Needed: the lid of a robot's extruded column, 600 a year. It closes the column, holds the top of a loose front cover and takes the lift's upper end stop.

Datum: the middle of the column's front face, y to the back.

- Column outline: front flat 145 mm wide; sides bulging to 182 mm at y 56.5; back 145 mm wide from y 113 to 122.
- M5 threads, 14 mm deep, at (±75, 16) and (±75, 96).
- Two T-slots in the back at x ±55, neck 7 mm, inside 13 mm, lips 2.5 mm thick, 8.5 mm deep in all. Accessory nuts must still slide in from above.
- The cover is 63.2 mm wide, crowned 1 mm forward, with M2 threads, 6 mm deep, at (±24.5, 2).
- A stop bar lies against the underside, with M4 threads at (-22.5, 102) and (41.5, 102). Allow 700 N upwards at (0, 82).
- The top is in plain view and gets wiped.

The plate follows the column's outline, and at the front the cover's 1 mm crown, so no ledge shows. It is milled from 10 mm 6061 and powder coated, with a 1 mm chamfer round the top. That leaves 1.5 mm of the T-slots' lips, and 0.3 mm beside the M5 counterbores. A chamfer of 2.5 mm would take the whole 2.5 mm of the lips and cut up to 1.2 mm down into the rims of the counterbores, which leaves sharp edges where a hand wipes.

The end stop pushes the bar up against the plate, so the bar's own screws carry no impact. The 700 N goes into the four M5 screws, most of it into the rear pair: 700 x 66 / 80 / 2 = 289 N each. Their heads sink 5.5 mm, which leaves 4.5 mm of metal under them.

The cover's M2 screws are short, so their counterbores go 6.5 mm deep and an 8 mm screw still gets 4.5 mm of thread. At (±24.5, 2) these counterbores would break out of the front: their radius is 2.5 mm and the face is only 2.4 mm from that point, so a slit 1.4 mm wide would show. Both holes therefore lie at (±9, 10), over the two ribs on the cover's back, which are 5 mm wide and reach from y 4.5 to 15.5. The cover's designer is asked to move the M2 threads in its top there too; the ribs leave 1.5 mm of metal on either side of them. This must be settled before the plate is made, for with the threads at (±24.5, 2) the screws miss them and nothing holds the cover's top. The bar's M4 screws are countersunk and lie flush for wiping.

Both T-slots are cut right through, so nuts go in without taking the plate off. Their inner corners are R2.2, for a 4 mm cutter through 10 mm of metal.

CAD program (CadQuery, mm):

```python
"""Top plate. The column's front face, y 0 in the brief, lies at y = 70 here; z = 0 is the plate's underside."""

import cadquery as cq

CLEARANCE = {2: 2.4, 2.5: 2.9, 3: 3.4, 4: 4.5, 5: 5.5}  # ISO 273 medium
COUNTERBORE = {2: 4.4, 3: 6.5, 4: 8, 5: 10}
SUNK_HEAD = 2.24  # ISO 10642: head over thread diameter


def both_x(*points):
    return [(side * x, y) for x, y in points for side in (-1, 1)]


BEVEL = 1  # chamfer round the top; it spares the T-slots' lips and the M5 counterbores
TOP_T = 10
COLUMN_FRONT, COLUMN_SHOULDER, COLUMN_BACK = 70, 183, 192
COLUMN_FLAT, COLUMN_HALF = 72.5, 91  # half widths at the faces and over the barrel sides
COLUMN_MIDDLE = (COLUMN_FRONT + COLUMN_SHOULDER) / 2
T_SLOT_X = 55
T_SLOT_W = 13
T_SLOT_NECK = 7
T_SLOT_LIP = 2.5
T_SLOT_DEEP = 8.5
MOUTH = 32
PORTS = both_x((75, 86), (75, 166))
COVER_PLAY = 0.4
COVER_CROWN = 1
COVER_HALF = MOUTH - COVER_PLAY
COVER_SCREWS = both_x((9, 80))  # into the ribs on the cover's back
STOP_BAR_SCREWS = [(-22.5, 172), (41.5, 172)]


def t_slots(radius):
    slots = (
        cq.Workplane("XY")
        .pushPoints(both_x((T_SLOT_X, COLUMN_BACK - (T_SLOT_DEEP + T_SLOT_LIP) / 2)))
        .rect(T_SLOT_W, T_SLOT_DEEP - T_SLOT_LIP)
        .extrude(TOP_T)
        .edges("|Z")
        .fillet(radius)
    )
    necks = (
        cq.Workplane("XY")
        .pushPoints(both_x((T_SLOT_X, COLUMN_BACK + (1 - T_SLOT_DEEP / 2) / 2)))
        .rect(T_SLOT_NECK, T_SLOT_DEEP / 2 + 1)
        .extrude(TOP_T)
    )
    return slots.union(necks)


top = (
    cq.Workplane("XY")
    # What the front cover stands proud of the column's face.
    .moveTo(-COVER_HALF, COLUMN_FRONT)
    .threePointArc((0, COLUMN_FRONT - COVER_CROWN), (COVER_HALF, COLUMN_FRONT))
    .lineTo(COLUMN_FLAT, COLUMN_FRONT)
    .threePointArc((COLUMN_HALF, COLUMN_MIDDLE), (COLUMN_FLAT, COLUMN_SHOULDER))
    .lineTo(COLUMN_FLAT, COLUMN_BACK)
    .lineTo(-COLUMN_FLAT, COLUMN_BACK)
    .lineTo(-COLUMN_FLAT, COLUMN_SHOULDER)
    .threePointArc((-COLUMN_HALF, COLUMN_MIDDLE), (-COLUMN_FLAT, COLUMN_FRONT))
    .close()
    .extrude(TOP_T)
    .faces(">Z")
    .edges()
    .chamfer(BEVEL)
    .cut(t_slots(2.2))
)

result = (
    top.faces(">Z")
    .workplane(origin=(0, 0, TOP_T))
    .pushPoints(PORTS)
    .cboreHole(CLEARANCE[5], COUNTERBORE[5], 5.5)
    .pushPoints(COVER_SCREWS)
    .cboreHole(CLEARANCE[2], 5, 6.5)
    .pushPoints(STOP_BAR_SCREWS)
    .cskHole(CLEARANCE[4], SUNK_HEAD * 4, 90)
)
```
